In a motor's brush holder, current has to pass from the brush's copper braid to the brass guide that the brush slides in. Design the contact between them.

Datum is the guide's outer end. The guide is a rectangular tube, 6 x 9 mm inside and 7 x 10 outside, standing in a round well of 12.6 mm. A screwed cap with a flat 12 mm nose comes down on your part from outside and turns as it tightens; fitters may leave it loose. From inside, a 5.2 mm coil spring presses on it with 2.8 N, falling to 1 N. A new brush's shoulder lies 7 mm down the guide, and its 4.2 mm neck rises 3 mm from there. The 0.8 mm braid is soldered to your part at the centre.

Current is 1.35 A, 2.6 A at starts. The part comes out at each brush change. 24,000 a year.

A plain disc would rely on the cap for its contact, and the cap may be loose. So the disc gets two sprung ears that press on the guide's narrow inner faces. They carry the current by themselves, centre the disc, and stop it turning with the cap and twisting the braid.

Phosphor bronze, 0.3 mm, conducts and springs. The ears are 4.5 mm wide and formed 0.2 mm further out than they sit. On about 5 mm of free length that gives some 5 N each, to be tested. Their tips turn inwards to lead them in. They reach under 6 mm down, short of the new brush's shoulder, and leave the spring free between them.

The plate is 10 x 5.6 mm, so its wings rest on the guide's long walls and clear the well. A 1.2 mm hole takes the braid. One compound die blanks it, and the multi-slide forms the ears.

The model, in build123d:

```python
"""Contact disc. Two sprung ears enter the guide: they carry the current whether the cap is tight or not, centre the disc and keep it from turning.

The ears are drawn as they sit in the guide; free, each stands 0.2 further out where it touches.
"""

from math import cos, radians
from build123d import *

BRUSH_W = 9
DISC_D, DISC_W, WING_R, DISC_T, DISC_HOLE = 10, 5.6, 2, 0.3, 1.2
EAR_W, EAR_L, EAR_LIP, EAR_R, EAR_ROOT_R = 4.5, 4, 0.9, 0.6, 0.3
EAR_ANGLE = 85
EAR_LIP_ANGLE = 35
EAR_Y = BRUSH_W / 2 - EAR_R - DISC_T - EAR_L * cos(radians(EAR_ANGLE))  # where its bend starts

with BuildPart() as disc:
    with BuildSketch() as plate:
        RectangleRounded(DISC_D, DISC_W, WING_R)
        Rectangle(EAR_W, 2 * EAR_Y)
        Circle(DISC_HOLE / 2, mode=Mode.SUBTRACT)
        fillet([v for v in plate.vertices() if abs(v.X) < EAR_W / 2 + 0.01 and abs(abs(v.Y) - DISC_W / 2) < 0.01], EAR_ROOT_R)
    extrude(amount=DISC_T)
    with BuildSketch(Plane.YZ):
        with BuildLine():
            root = JernArc((EAR_Y, DISC_T), (1, 0), EAR_R + DISC_T, -EAR_ANGLE)
            leg = PolarLine(root @ 1, EAR_L, -EAR_ANGLE)
            knee = JernArc(leg @ 1, leg % 1, EAR_R + DISC_T, -EAR_LIP_ANGLE)
            PolarLine(knee @ 1, EAR_LIP, -EAR_ANGLE - EAR_LIP_ANGLE)
            offset(amount=DISC_T, side=Side.RIGHT)
        make_face()
        mirror(about=Plane.YZ)
    extrude(amount=EAR_W / 2, both=True)

result = disc.part
```
